This part closes the underside of a 2.8 kg table-top ball launcher, 526 mm tall, and carries its feet and main circuit board. 4,000 are needed a year, for dry indoor use.

Positions are (x, y) in mm from the machine's vertical axis.

- It fits an opening from x -122.5 to 82.5 and y ±98.5, with 1 mm corner radii.
- The housing takes 2.9 mm screws at (-116.3, ±52), (10, ±93.2) and (75.5, ±52).
- Four levelling feet with M6 stems stand at (-108, ±71) and (69, ±79). They must be adjustable from below and carry the whole machine.
- The board has four 3.2 mm holes at x -67 and 7, y -17 and 37. It sits 8 mm above the part's underside.
- Motor drivers warm the air inside; let air in behind the board, around x 45.
- The machine is top-heavy, so weight here is welcome.

Weight low down is useful, and the feet need strong threads, so a flat steel plate suits better than a moulding. At 2 mm thick and 204 x 196 mm it weighs about 0.6 kg, and leaves 0.5 mm all round in the opening.

Laser cutting makes the outline and every hole in one setup, with no press tool to pay off at 4,000 a year. Nothing is bent. Zinc plating protects the cut edges.

Four 8.7 mm holes take clinch nuts for the M6 stems, and four 4.2 mm holes take pressed standoffs for the board. Both kinds of hardware anchor in 2 mm sheet, so no welding or loose nuts are needed. The six screw holes are 3.2 mm, to clear 2.9 mm screws. Nine slots, 30 x 4 mm, let air in behind the board. The 3 mm corner radii clear the housing's 1 mm corners.

The part in OpenSCAD (millimetres):

```openscad
// Bottom plate.

$fn = 96;

eps = 0.01;

CLEAR = 3.2;
FLANGE_X = [-125, 85];
FLANGE_Y = 101;
PLATE_T = 2;
PLATE_X = [FLANGE_X[0] + 3, FLANGE_X[1] - 3];
PLATE_Y = FLANGE_Y - 3;
PLATE_SCREWS = [for (p = [[-116.3, 52], [10, 93.2], [75.5, 52]], s = [1, -1]) [p[0], s * p[1]]];
PLATE_VENTS = [for (y = [-40:10:40]) [45, y]];
VENT_SLOT = [30, 4];
FEET = [for (p = [[-108, 71], [69, 79]], s = [1, -1]) [p[0], s * p[1]]];
CLINCH_HOLE = 8.7;
MAIN_AT = [-30, 10];
STANDOFF_D = 4.2;
MAIN_SCREWS = [for (x = [-37, 37], y = [-27, 27]) [x, y]];

module box(xs, ys, r) {
    translate([xs[0] + r, ys[0] + r])
        offset(r)
            square([xs[1] - xs[0] - 2 * r, ys[1] - ys[0] - 2 * r]);
}

module discs(d, points) {
    for (p = points)
        translate(p)
            circle(d = d);
}

module slot(size) {
    hull()
        for (s = [-1, 1])
            translate([s * (size[0] - size[1]) / 2, 0])
                circle(d = size[1]);
}

linear_extrude(PLATE_T)
    difference() {
        box(PLATE_X, [-PLATE_Y, PLATE_Y], 3);
        discs(CLEAR, PLATE_SCREWS);
        discs(CLINCH_HOLE, FEET);
        translate(MAIN_AT)
            discs(STANDOFF_D, MAIN_SCREWS);
        for (p = PLATE_VENTS)
            translate(p)
                slot(VENT_SLOT);
    }
```
